Cool the triac that switches an incubator's heaters. It carries 7 A and gives off about 7 W whenever they are fully on.

The triac has a flat metal base with a round body 21 mm across, and two fixing holes 30 mm apart. The base is insulated from the mains inside the triac, so it may sit on bare metal. Two 3.5 x 13 mm tapping screws go down through its 2 mm base and the heat sink into a 1 mm steel tray. They need at least 5 mm of length below the heat sink.

Measured from the triac's centre, a circuit board begins 55 mm to the left and a cable grommet 68 mm to the right. There is no fan. Air in the compartment may reach 45 °C, and the triac's base should stay below 90 °C. The compartment is dry. Annual quantity: 3,000.

Seven watts and a rise of 45 K allow 6.4 K/W to still air. Fins on a long base give that, and the section is constant, so it is an aluminium extrusion, sawn to 90 mm and drilled twice.

Eight fins stand 15 mm above the base. Their sides give 8 x 2 x 15 x 90 = 21,600 mm², and the base's top and the fins' tips bring it to nearly 0.029 m². At about 7 W/m²K that makes 5 K/W and a rise of 35 K, to 80 °C. This is an estimate to be tested; the steel tray below will help.

The fins are in two groups of four, with 32 mm free between them for the triac's body and a screwdriver. They are 2 mm thick with 5 mm gaps, so that air can rise between them.

The base is 4 mm thick. With the triac's 2 mm that leaves 7 mm of screw for the tray. At 78 mm wide it stays 16 mm from the board.

The model, in OpenSCAD:

```openscad
// Heat sink.

$fn = 96;

CLEAR = 4;
SINK_FINS = [17, 24, 31, 38];
BOTH = [-1, 1];

WIDTH = 78;
LENGTH = 90;
BASE = 4;
FIN = 2;
HEIGHT = 19;
ROUND = 0.8;

module holes(places, d, reach = 8) {
    for (p = places)
        translate(p)
            cylinder(d = d, h = 2 * reach, center = true);
}

// Fin with a rounded tip, standing on y = 0
module fin() {
    hull() {
        translate([-FIN / 2, 0])
            square([FIN, HEIGHT - ROUND]);
        for (s = BOTH)
            translate([s * (FIN / 2 - ROUND), HEIGHT - ROUND])
                circle(r = ROUND);
    }
}

module profile() {
    // Fillet the fin roots
    offset(r = -ROUND) offset(delta = ROUND) {
        translate([-WIDTH / 2, 0])
            square([WIDTH, BASE]);
        for (s = BOTH, x = SINK_FINS)
            translate([s * x, 0])
                fin();
    }
}

difference() {
    rotate([90, 0, 0])
        linear_extrude(height = LENGTH, center = true)
            profile();
    holes([for (s = BOTH) [0, s * 15, 0]], CLEAR);
}
```
